This housing surrounds the soft pulsing valve of a suction pool cleaner and holds 0.3 bar of suction round it. Measure upward from the top of the valve's 37.8 mm end flange, which stops against the housing's lower end. Three sealing ribs of 33.8 mm diameter sit at 2, 5 and 8 mm, and at 63 mm the valve flattens to 38.5 mm wide.

A clamping ring of 45 mm diameter needs a ledge at 156 mm. A pipe with a 47 mm outside thread of pitch 3, which starts at 172.5 mm, screws in above it, and carries an O-ring of 2 mm cord on a 45.5 mm groove floor at 188 mm. The lower end turns and slides in a fixed ring of 38.6 mm bore from 4 to 6.5 mm, and everything must lift out through a 52.4 mm bore. Owners open it by hand. 30,000 a year, in chlorinated water.

I start from the valve and work outward. The chamber is 41.6 mm wide where the lips flatten, which clears their 38.5 mm. With a 2.2 mm wall, 0.3 bar from outside gives 0.03 × 23 / 2.2 = 0.3 MPa, which is little for PP. Buckling decides: with a modulus of 300 MPa left after creep, even a long plain tube stands 300 / (4 × 0.84) × (2.2 / 23)³ = 0.08 MPa, 2.6 times the load.

The nose has a 32.4 mm bore, which widens to 32.8 mm at its top for draft. It squeezes the valve's ribs on the radius by 0.66 mm at the lowest and 0.56 mm at the highest. Outside it is 38 mm, 0.3 mm a side in its seat. The shoulder above starts at 9 mm, 2.5 mm clear of the seat, so the length of this part sets no end play.

The bore steps out at 156 mm to form the ring's ledge, then carries the thread and a 48.7 mm bore that squeezes the O-ring by a fifth. The top is 51.7 mm across, just inside the 52.4 allowed.

PP is tough and takes chlorine. It also stretches enough for a ridge about 1 mm high to strip off a plain core, so the mould needs no unscrewing gear.

The model, in CadQuery:

```python
"""Cassette. Stations run up its axis and are 46 more than the brief's heights; the finished part's origin is the brief's datum."""

import math
import cadquery as cq

WALL = 2.2
CORE_DRAFT = math.tan(math.radians(0.55))
STRIP_DRAFT = math.tan(math.radians(1.1))  # of bores whose thread strips off the core
LEAD, THREAD_DEPTH, RIDGE = 3, 1, (1.9, 0.7)
THREAD_GAP = 0.35  # between a crest and the root that it faces
SEAT, SEAT_T, SEAT_BORE_R = 50, 2.5, 19.3
NOSE, NOSE_BORE_R = 46, 16.2
SHOULDER = SEAT + SEAT_T + 2.5  # the nose slides in its seat, so this part's length sets no end play
LEDGE_AT = 202
CASSETTE_END = 238
CHAMBER_R = 21.7
PIPE_THREAD = 47
PIPE_THREAD_AT = 218.5
ORING_D = 45
ORING_AT = 234.2
ORING_ROOM = (1.6, 2.7)
ORING_STRETCH = 0.25  # of its radius, so that it sits tight in its groove
GLAND_R = ORING_D / 2 + ORING_STRETCH + ORING_ROOM[0]


def outline(points):
    """A closed polygon; its points are radius and height."""
    return cq.Workplane("XZ").polyline(points).close()


def turned(points, base=0):
    """A profile of radius and station, for a piece whose origin lies at the base station."""
    return outline([(r, s - base) for r, s in points])


def ridge(root, crest, low, turns):
    """The turns of a right-hand thread's ridge from radius root to radius crest, whose middle starts at height low."""
    foot = root + math.copysign(0.4, root - crest)
    section = outline([(-foot, -RIDGE[0] / 2), (-root, -RIDGE[0] / 2), (-crest, -RIDGE[1] / 2), (-crest, RIDGE[1] / 2),
                       (-root, RIDGE[0] / 2), (-foot, RIDGE[0] / 2)])
    helix = cq.Wire.makeHelix(LEAD, LEAD, crest).rotate(cq.Vector(0, 0, 0), cq.Vector(0, 0, 1), 180)
    turn = section.sweep(helix, isFrenet=True, clean=False).val()
    return cq.Workplane("XY").newObject([turn.moved(cq.Location(cq.Vector(0, 0, low + k * LEAD))) for k in range(turns)])


def inside_thread(diameter, low, side):
    """The mate of an outside thread that starts at low; drawn tight, it bears on the flank of that side."""
    crest = diameter / 2 - THREAD_DEPTH - 0.1 + THREAD_GAP
    flank = (sum(RIDGE) - (RIDGE[0] - RIDGE[1]) * THREAD_GAP / THREAD_DEPTH) / 2 + 0.02
    return ridge(crest + THREAD_DEPTH, crest, low + side * flank, 2)


chamber = lambda s: CHAMBER_R - (LEDGE_AT - s) * CORE_DRAFT
nose, root, floor, gland = SEAT_BORE_R - 0.3, PIPE_THREAD / 2 + 0.32, SHOULDER + 2.4, ORING_AT - ORING_ROOM[1] - 1
cassette = (
    turned([(NOSE_BORE_R, NOSE), (nose - 0.7, NOSE), (nose - 0.1, NOSE + 1), (nose, SHOULDER),
            (chamber(SHOULDER) + WALL, SHOULDER), (chamber(LEDGE_AT - 5) + WALL, LEDGE_AT - 5), (GLAND_R + 1.1, LEDGE_AT - 1),
            (GLAND_R + 1.5, CASSETTE_END), (GLAND_R + 0.5, CASSETTE_END), (GLAND_R + 0.03, CASSETTE_END - 1.2),
            (GLAND_R - 0.03, gland), (root, gland - 0.5), (root - (gland - LEDGE_AT) * STRIP_DRAFT, LEDGE_AT),
            (CHAMBER_R, LEDGE_AT), (chamber(floor), floor), (NOSE_BORE_R + 0.2, floor)], NOSE)
    .revolve(360, (0, 0, 0), (0, 1, 0))
    .union(inside_thread(PIPE_THREAD, PIPE_THREAD_AT + LEAD - NOSE, 1))
)

result = cassette
```
